This piece holds a prosthetic hand to the wearer's forearm. Origin: middle of the wrist ring's rear face; x toward the elbow, y toward the back of the hand, z toward the thumb; angles run from y to z.
- Ring: 61 mm outside, with a groove 2.5 wide and 1.4 deep from x −6.9 to −4.4, between −105° and 85°. M2 holes at x −2.6: 70°, −74°, −93° and ±17°.
- A 13 mm wide ribbon cable lies at y 33.2, ahead of x 0, under a clamp held at ±17°.
- Forearm: 55 mm across, 62 further up, 180 long. It sweats, and one hand must do the fitting.
- Two straps, 23 × 1.5 mm, at x 76 and 138.
- Battery box: sits at y 30 from x 18 on; M2 screws from the limb's side at x 28 and 92, z 0.
- Load: 110 N toward the fingers, 35 mm off the axis on the palm side.
- 40 a year, re-sized for each wearer.

The forearm has to go in sideways and stay aired, so I make a U: two plates joined by a back, 2.5 mm thick and open on one side. Inside it measures 55 mm, widening to about 64 at the elbow end. The flat for the box thins the back to 2.2 mm, and to about 1.6 at the flat's front end. Re-sizing for each wearer rules out tooling. It is printed solid in PETG on its back, with both plates upright and support under the flat, because the neck stands 3 mm proud of it.

The load is 110 × 0.035 = 3.9 N m, too much to leave to M2 screws in plastic. A lip of 2.4 × 1.3 mm along the front edge fills the ring's groove and carries it; the screws keep it seated. Over the last 15 mm of each end the lip's flank falls back, by 0.6 mm at the upper end and 0.35 at the lower, so that the corners don't take the load alone.

Strap slots are 25 × 2.2 mm. The lower plate is 1.8 mm thicker where a strap doubles round its edge. The box's screws are sunk on the limb's side, flush with the face that the skin lies on.

The part in FreeCAD (millimetres):

```python
"""Splint."""

import math
import FreeCAD as App
import Part
from FreeCAD import Vector

LEAD = 0.3  # lead-in chamfers
M2_CLEAR = 2.3
M2_HEAD_ROOM = 4.3
M2_SUNK_D = 4.5
M2_SUNK_H = 1.25
RING_D = 61
SPLINT_SCREW_X = -2.6
SPLINT_SCREWS = (70, -74)
SPLINT_BOLT = -93
SPLINT_SPOT = 0.4
LIP_W = 2.4
LIP_H = 1.3
LIP_CROWN_L, LIP_CROWN_R = 15, (180, 320)  # its flank falls back toward the upper and the lower end, so that their corners don't take the load alone
SPLINT_T, SPLINT_FRONT, SPLINT_LEG_R, SPLINT_LEG_END = 2.5, -6.8, 180, -27
NECK_R = RING_D / 2 + SPLINT_T
SPLINT_ROWS = ((0.5, NECK_R, NECK_R, NECK_R - 0.2), (7, 32.6, 32.5, 30.5), (14, 31.7, 31.3, 26), (21, 30.9, 30.5, 22), (30, 30.4, 30.3, 19.7), (44, 30.2, 30.3, 19.2),
               (60, 30.2, 30.3, 19), (76, 30.4, 30.3, 19.2), (95, 31.1, 30.3, 20), (115, 32.2, 30.3, 21.5), (138, 33.4, 30.3, 22), (157, 34.4, 30.3, 22))
SPLINT_PLAN = ((SPLINT_FRONT, -4.8, 2), (3, -4.3, 10), (24.5, -0.3, 1), (26, -4.3, 1.5), (57, -6.3, 6), (60.5, -19.3, 5), (125, -23.3, 50), (156, -24.6, 7),
               (155, -6, 12), (120, 19.5, 5), (120, 40, 0), (SPLINT_FRONT, 40, 0))  # x, y, corner radius
UPPER_NECK_Y = 3
STRAP_W = 23
STRAP_SLOT_W = 2.2
STRAPS = ((76, -15.3), (138, -18.5))  # x, y of the slots
BAR_PAD_L, BAR_PAD_T, LOWER_SLOT_IN = 32, 1.8, 2  # the bar that a strap doubles round is wider and thicker
BOX_Y = (30, 50)
BASE_FRONT = 18
BASE_SCREWS = (28, 92)
RIBBON_BED_Y = 33.2
RIBBON_BED_W = 13
CLAMP_SCREWS = (17, -17)
X = Vector(1, 0, 0)
Y = Vector(0, 1, 0)
Z = Vector(0, 0, 1)


def polar(radius, degrees):
    return radius * math.cos(math.radians(degrees)), radius * math.sin(math.radians(degrees))


def radial(degrees):
    return Vector(0, *polar(1, degrees))


def slab(x, y, z):
    """A block between two x, two y and two z."""
    return Part.makeBox(x[1] - x[0], y[1] - y[0], z[1] - z[0], Vector(x[0], y[0], z[0]))


def outline(corners):
    """A flat face through corners (x, y, radius)."""
    points = [Vector(x, y, 0) for x, y, _ in corners]
    bends = []
    for i, corner in enumerate(points):
        r = corners[i][2]
        before = (points[i - 1] - corner).normalize()
        after = (points[(i + 1) % len(points)] - corner).normalize()
        half = before.getAngle(after) / 2
        middle = corner + (before + after).normalize() * (r / math.sin(half) - r)
        bends.append((corner + before * (r / math.tan(half)), middle, corner + after * (r / math.tan(half))))
    edges = []
    for i, (start, middle, end) in enumerate(bends):
        edges.append(Part.LineSegment(bends[i - 1][2], start).toShape())
        if corners[i][2]:
            edges.append(Part.Arc(start, middle, end).toShape())
    return Part.Face(Part.Wire(edges))


def prism(face, z):
    """A flat face drawn out between two levels."""
    return face.translated(Z * z[0]).extrude(Z * (z[1] - z[0]))


def slot(x, y, length, width, height):
    """A round-ended slot along X, drawn up or down from z = 0."""
    r = width / 2
    a, b = x - length / 2 + r, x + length / 2 - r
    wire = Part.Wire([
        Part.LineSegment(Vector(a, y - r, 0), Vector(b, y - r, 0)).toShape(),
        Part.Arc(Vector(b, y - r, 0), Vector(b + r, y, 0), Vector(b, y + r, 0)).toShape(),
        Part.LineSegment(Vector(b, y + r, 0), Vector(a, y + r, 0)).toShape(),
        Part.Arc(Vector(a, y + r, 0), Vector(a - r, y, 0), Vector(a, y - r, 0)).toShape(),
    ])
    return Part.Face(wire).extrude(Z * height)


def both(size):
    return -size / 2, size / 2


def plate_height(half, back, corner, y):
    """The outer face of either plate, which curves gently in toward its free edge."""
    return half - SPLINT_LEG_R + math.sqrt(SPLINT_LEG_R ** 2 - (back - corner - y) ** 2)


def splint_section(x, half, back, corner):
    lean = math.degrees(math.asin((back - corner - SPLINT_LEG_END) / SPLINT_LEG_R))
    edges, ends = [], []
    for t in (0, SPLINT_T):
        for side in (1, -1):
            def on_leg(a):
                u, v = polar(SPLINT_LEG_R - t, 90 + a)
                return Vector(x, back - corner + u, side * (half - SPLINT_LEG_R + v))

            def on_corner(a):
                u, v = polar(corner - t, a)
                return Vector(x, back - corner + u, side * (half - corner + v))

            edges.append(Part.Arc(on_leg(lean), on_leg(lean / 2), on_leg(0)).toShape())
            edges.append(Part.Arc(on_corner(90), on_corner(45), on_corner(0)).toShape())
            ends.append(on_leg(lean))
        edges.append(Part.LineSegment(Vector(x, back - t, half - corner), Vector(x, back - t, corner - half)).toShape())
    edges.append(Part.LineSegment(ends[0], ends[2]).toShape())
    edges.append(Part.LineSegment(ends[1], ends[3]).toShape())
    return Part.Wire(Part.sortEdges(edges)[0])


def plate_level(x, y):
    """The same at the x of one of the rows."""
    return plate_height(*next(r for r in SPLINT_ROWS if r[0] == x)[1:], y)


sections = [splint_section(*row) for row in SPLINT_ROWS]
part = Part.makeLoft(sections, True, False, False, 8)
part = part.fuse(Part.Face(sections[0]).extrude(X * (SPLINT_FRONT - 1 - SPLINT_ROWS[0][0])))

# the lip, crowned at both ends; like the bed it starts ahead of the front, which the plan trims
crest, root, flank = RING_D / 2 - LIP_H, NECK_R - 1, SPLINT_FRONT + LIP_W
ahead = 0.5
lip = outline([(SPLINT_FRONT - ahead, -root, 0), (SPLINT_FRONT - ahead, -(crest + LEAD + ahead), 0), (SPLINT_FRONT + LEAD, -crest, 0),
               (flank, -crest, 0), (flank, -root, 0)]).revolve(Vector(0, 0, 0), X, 360)
for side, end, radius in zip((1, -1), (UPPER_NECK_Y, SPLINT_PLAN[0][1]), LIP_CROWN_R):
    top, length = end + LIP_CROWN_L, LIP_CROWN_L + 2
    start, middle, low = [Vector(flank - radius + math.sqrt(radius ** 2 - d ** 2), top - d, 0) for d in (0, length / 2, length)]
    corners = [low, Vector(flank + LIP_W / 2, top - length, 0), Vector(flank + LIP_W / 2, top, 0), start]
    edges = [Part.Arc(start, middle, low).toShape()]
    edges += [Part.LineSegment(a, b).toShape() for a, b in zip(corners, corners[1:])]
    lip = lip.cut(Part.Face(Part.Wire(edges)).extrude(Z * (side * NECK_R)))
part = part.fuse(lip)

part = part.fuse(slab((SPLINT_FRONT - ahead, 0), (root - 1, RIBBON_BED_Y), both(RIBBON_BED_W)))  # the ribbon's bed, which locates its clamp

for x, y in STRAPS:  # pads under the lower plate
    under = -plate_level(x, y) - BAR_PAD_T
    within = [(at, SPLINT_T / 2 - plate_level(x, at)) for at in (y + 9, SPLINT_LEG_END)]
    corners = [(SPLINT_LEG_END, under), (y + 6, under), *within, (SPLINT_LEG_END, under)]
    pad = Part.Face(Part.makePolygon([Vector(x - BAR_PAD_L / 2, *c) for c in corners]))
    part = part.fuse(pad.extrude(X * BAR_PAD_L))

part = part.common(prism(outline(SPLINT_PLAN), both(80)))
step = SPLINT_PLAN[2]
part = part.cut(prism(outline([(SPLINT_FRONT - 2, -10, 0), (step[0] - 1, -10, 0), (step[0] - 1, step[1] + 0.3, 0),
                               (SPLINT_FRONT + 0.5, UPPER_NECK_Y, 2.5), (SPLINT_FRONT - 2, UPPER_NECK_Y + 6, 0)]), (0, 40)))
part = part.cut(slab((BASE_FRONT - 1, 125), (BOX_Y[0], 40), both(40)))  # flat for the box

for x, y in STRAPS:
    for inward, side in ((0, 1), (LOWER_SLOT_IN, -1)):
        part = part.cut(slot(x, y + inward, STRAP_W + 2, STRAP_SLOT_W, side * 40))

for angle in (*SPLINT_SCREWS, *CLAMP_SCREWS, SPLINT_BOLT):
    part = part.cut(Part.makeCylinder(M2_CLEAR / 2, 6, X * SPLINT_SCREW_X + radial(angle) * 29, radial(angle)))
for angle in (*SPLINT_SCREWS, SPLINT_BOLT):
    part = part.cut(Part.makeCylinder(M2_HEAD_ROOM / 2, 2, X * SPLINT_SCREW_X + radial(angle) * (NECK_R - SPLINT_SPOT), radial(angle)))

inside = SPLINT_ROWS[-1][2] - SPLINT_T
sunk_r, sunk_h = (M2_SUNK_D + 0.4) / 2, M2_SUNK_H + 0.2
for x in BASE_SCREWS:  # sunk on the limb's side
    part = part.cut(Part.makeCylinder(M2_CLEAR / 2, 5, Vector(x, inside - 1, 0), Y))
    part = part.cut(Part.makeCone(sunk_r, sunk_r - sunk_h, sunk_h, Vector(x, inside - 0.2, 0), Y))

result = part
Part.show(result)
```
